Please design one arm link that serves as both upper arm and forearm of a table-top feeding robot: two per robot, 40 a year. Datum: root joint axis at x = 0, along y; the link runs to +x, and the next axis lies at x 195.

At the root sits a servo with a 20 mm horn ending at y -17.5 and an idler of the same size ending at y +17.5. Each has four M2 threads on a 14 mm circle. The horn is 3 mm thick and its centre screw must stay reachable. The idler's 4 mm stub ends at y 17.2. The assembled link must slide on from +x.

At the far end the next servo's tail stands at x 161.5. It is 23 thick in y, with M2 threads in both faces at x 164, z ±9. From x 164 on, both faces rise to y ±14 between z ±8.3, except within 3.6 mm of the threads' axes.

Stall torque is 1.47 N m about either axis. A 3.5 mm camera cable with an 11 x 6 mm plug, and three 1.4 mm wires, run inside and must be reachable. Keep it light.

The torque enters through the horn's cheek alone, since the idler turns freely. Its four M2 screws take 1.47 / (4 x 0.007) = 53 N each, so I drill their holes to 2.1 mm and let them bear in 10.4 mm of plastic. That sets the width at 59 mm. On the horn's side the rail thins to 2.3 mm beside a channel in its inner face. Even if that strip carried everything, it would see 1470 x 6 / (2.3 x 22.4²) = 7.6 MPa.

PLA is enough at that stress. The link is printed lying flat, so the beads run along the load.

Between the ends it is an open frame: two rails and two diagonals, which save mass and leave both faces open for the cables, to be closed by covers. Windows in the diagonals and a pointed opening in the tip pass the plug.

Quarter-round seats in the fork stop against horn and idler and centre the fork on them. Being round, they leave the angle free, so horn and idler are turned until their threads meet the screw holes. A 7 mm hole reaches the horn's screw. At the tip, two pairs of lugs 7.85 mm thick hold the next servo.

The model, in CadQuery:

```python
"""Link."""

import math
import cadquery as cq

LINK = 195  # shoulder to elbow, and elbow to wrist
PUSH = 0.15  # play on each side
LEAD_IN = 0.5
EDGE = 0.4
M2_HOLE = 2.1
SERVO_TAIL = 33.5
SERVO_FACE = 11.5
MOUNT_X = 31
MOUNT_PITCH = 18
HORN_D = 20
HORN_FACE = 17.5
HORN_PCD = 14
LUG_IN, LUG_OUT, LUG_H, LUG_BAR, LUG_EYE = SERVO_FACE + PUSH, 19.5, 10, 2.3, 3.2
LUG_TIP_IN, LUG_TIP_OUT, LUG_KNEE = 8.5, 9.5, 3.5
LINK_W, LINK_H, LINK_R = 59, 22.4, 18
LINK_END = LINK - SERVO_TAIL
CHEEK_IN, BOSS_D, ACCESS_D = 21.5, 21, 7
NEST_PLAY, NEST_D, NEST_DEEP, NEST_ARC = 0.1, 25, 2, 90  # a fork slides on until horn and idler lie in these seats
HEAD_D, HEAD_SINK = 4.3, 1.6
MOUTH_X = 24.5
TRUSS_APEX, TRUSS_SPREAD, TRUSS_ANGLE = 69.5, 4.7, 47.5  # the two diagonals
PANEL_INSET = 4.5
PANEL_GAP = 4.1
PANEL_START = 27.5
PANEL_LAP = 0.8
WINDOW_Y, WINDOW_L, WINDOW_H, WINDOW_CORNER = 7, 20, 16, 5.4  # cable way through the diagonals
EXIT_X, EXIT_Y, EXIT_W, EXIT_H, EXIT_STEP = LINK_END - LINK_R, 23.1, 7, 17.2, 0.8  # cable way through the tip, which passes a USB-C plug
FLUTE_W, FLUTE_H, FLUTES = 6, 16.8, [(-1, 32, 108), (1, 32, 56), (1, 84, EXIT_X)]  # channels inside the rails: side, from, to; the last opens into the cable way
STUB_HOLE, STUB_FLOOR = 4.4, 1.2  # in the idler's cheek

MOUNTS = (-MOUNT_PITCH / 2, MOUNT_PITCH / 2)


def lugs(foot, knee):
    """The two pairs of lugs that take a servo's tail; they stand on z = 0, with a lead-in at their tips."""
    eye_x, eye_y = MOUNT_PITCH / 2, SERVO_TAIL - MOUNT_X
    pairs = (
        cq.Workplane("XZ", origin=(0, LUG_OUT, 0))
        .moveTo(0, -4)
        .lineTo(foot, -4)
        .lineTo(foot, knee)
        .lineTo(LUG_TIP_OUT, LUG_H)
        .lineTo(LUG_TIP_IN, LUG_H)
        .lineTo(LUG_TIP_IN, eye_y + math.sqrt(LUG_EYE**2 - (eye_x - LUG_TIP_IN) ** 2))
        .threePointArc(
            (eye_x - LUG_EYE, eye_y),
            (eye_x - math.sqrt(LUG_EYE**2 - (eye_y - LUG_BAR) ** 2), LUG_BAR),
        )
        .lineTo(0, LUG_BAR)
        .close()
        .extrude(LUG_OUT - LUG_IN)
        .mirror("YZ", union=True)
        .mirror("XZ", union=True)
    )
    lead_in = (
        cq.Workplane("YZ")
        .polyline([
            (-LUG_IN, LUG_H - 2 * LEAD_IN),
            (LUG_IN, LUG_H - 2 * LEAD_IN),
            (LUG_IN + LEAD_IN, LUG_H),
            (-LUG_IN - LEAD_IN, LUG_H),
        ])
        .close()
        .extrude(foot, both=True)
    )
    return pairs.cut(lead_in)


PANEL_Y = LINK_W / 2 - PANEL_INSET


def diagonal(which, y, off):
    """The x of the first (-1) or second (1) diagonal at y, off to the side of its middle line."""
    angle = math.radians(TRUSS_ANGLE)
    return TRUSS_APEX + which * (TRUSS_SPREAD + (PANEL_Y - y) / math.tan(angle)) + off / math.sin(angle)


def duct_outline(x, y, wide, high):
    """A cable way along the link, pointed above and below so that it prints."""
    w, h = wide / 2, high / 2
    return (
        cq.Workplane("YZ", origin=(x, 0, 0))
        .polyline([(y + w, w - h), (y + w, h - w), (y, h), (y - w, h - w), (y - w, w - h), (y, -h)])
        .close()
    )


def fork_bosses():
    boss = (
        cq.Workplane("XZ", origin=(0, CHEEK_IN, 0))
        .circle(BOSS_D / 2)
        .extrude(CHEEK_IN - HORN_FACE)
        .faces("<Y")
        .edges()
        .chamfer(LEAD_IN)
    )
    # seats for horn and idler
    seat, lip = HORN_D / 2 + NEST_PLAY, HORN_FACE - NEST_DEEP
    nest = (
        cq.Workplane("XY")
        .polyline([
            (seat, lip),
            (NEST_D / 2, lip),
            (NEST_D / 2, CHEEK_IN),
            (seat - 1, CHEEK_IN),
            (seat - 1, HORN_FACE),
            (seat, HORN_FACE),
        ])
        .close()
        .revolve(NEST_ARC, (0, 0, 0), (0, 1, 0))
        .rotate((0, 0, 0), (0, 1, 0), -NEST_ARC / 2)
    )
    return boss.union(nest).mirror("XZ", union=True)


inner, off, slant = PANEL_Y - PANEL_LAP, PANEL_GAP / 2 + PANEL_LAP, math.radians(TRUSS_ANGLE)
foot = inner - (diagonal(-1, inner, -off) - MOUTH_X) * math.tan(slant)
step = PANEL_START + PANEL_LAP

link = (
    cq.Workplane("XZ")
    .moveTo(0, -LINK_H / 2)
    .lineTo(LINK_END, -LINK_H / 2)
    .lineTo(LINK_END, LINK_H / 2)
    .lineTo(0, LINK_H / 2)
    .threePointArc((-LINK_H / 2, 0), (0, -LINK_H / 2))
    .close()
    .extrude(LINK_W / 2, both=True)
    .edges("|Z")
    .fillet(LINK_R)
    .edges("|X or %CIRCLE")
    .chamfer(EDGE)
)
link = link.union(
    lugs(LINK_H / 2, LUG_KNEE).rotate((0, 0, 0), (0, 1, 0), 90).translate((LINK_END, 0, 0))
)

# the fork's mouth and the root bay; the step between them holds the root panels' ribs
mouth = (
    cq.Workplane("XY")
    .polyline([
        (-LINK_H, -CHEEK_IN),
        (MOUTH_X, -CHEEK_IN),
        (MOUTH_X, foot),
        (diagonal(-1, inner, -off), inner),
        (step, inner),
        (step, CHEEK_IN),
        (-LINK_H, CHEEK_IN),
    ])
    .close()
    .extrude(LINK_H, both=True)
)
middle_bay = (
    cq.Workplane("XY")
    .polyline([
        (step, -inner),
        (diagonal(1, -inner, -off), -inner),
        (diagonal(1, inner, -off), inner),
        (diagonal(-1, inner, off), inner),
        (step, inner - (diagonal(-1, inner, off) - step) * math.tan(slant)),
    ])
    .close()
    .extrude(LINK_H, both=True)
)
bay_end = LINK_END - PANEL_INSET - PANEL_LAP
tip_bay = (
    cq.Workplane("XY")
    .polyline([
        (diagonal(1, -inner, off), -inner),
        (bay_end, -inner),
        (bay_end, inner),
        (diagonal(1, inner, off), inner),
    ])
    .close()
    .extrude(LINK_H, both=True)
    .edges("|Z and >X")
    .fillet(LINK_R - PANEL_INSET - PANEL_LAP)
)
link = link.cut(mouth).cut(middle_bay).cut(tip_bay).union(fork_bosses())

# both cheeks of the fork: four screw holes round an access hole, which has a floor on the idler's side
horn_side = cq.Workplane("XZ", origin=(0, -LINK_W / 2, 0))
idler_side = cq.Workplane("ZX", origin=(0, LINK_W / 2, 0))
link = (
    link.copyWorkplane(horn_side)
    .hole(ACCESS_D, LINK_W / 2)
    .copyWorkplane(idler_side)
    .cboreHole(STUB_HOLE, ACCESS_D, LINK_W / 2 - HORN_FACE - STUB_FLOOR, LINK_W / 2)
)
for cheek in (horn_side, idler_side):
    link = (
        link.copyWorkplane(cheek)
        .polarArray(HORN_PCD / 2, 0, 360, 4)
        .cboreHole(M2_HOLE, HEAD_D, HEAD_SINK, LINK_W / 2)
    )

link = link.cut(
    cq.Workplane("XZ")
    .pushPoints([(LINK - MOUNT_X, z) for z in MOUNTS])
    .circle(M2_HOLE / 2)
    .extrude(LUG_OUT, both=True)
)

window = cq.Sketch().rect(WINDOW_L, WINDOW_H).vertices().chamfer(WINDOW_CORNER)
for which in (-1, 1):
    plane = cq.Plane(
        origin=(diagonal(which, WINDOW_Y, 0), WINDOW_Y, 0),
        xDir=(math.cos(slant), -which * math.sin(slant), 0),
        normal=(math.sin(slant), which * math.cos(slant), 0),
    )
    link = link.cut(cq.Workplane(plane).placeSketch(window).extrude(PANEL_GAP, both=True))

for rail, start, end in FLUTES:
    link = link.cut(duct_outline(start, rail * inner, FLUTE_W, FLUTE_H).extrude(end - start))
link = link.cut(duct_outline(EXIT_X, EXIT_Y, EXIT_W, EXIT_H).extrude(LINK_R))
link = link.cut(
    duct_outline(
        LINK_END - LINK_R / 2 - 1, EXIT_Y + EXIT_STEP, EXIT_W + 2 * EXIT_STEP, EXIT_H + 2 * EXIT_STEP
    ).extrude(LINK_R)
)  # blunts its mouth

result = link
```
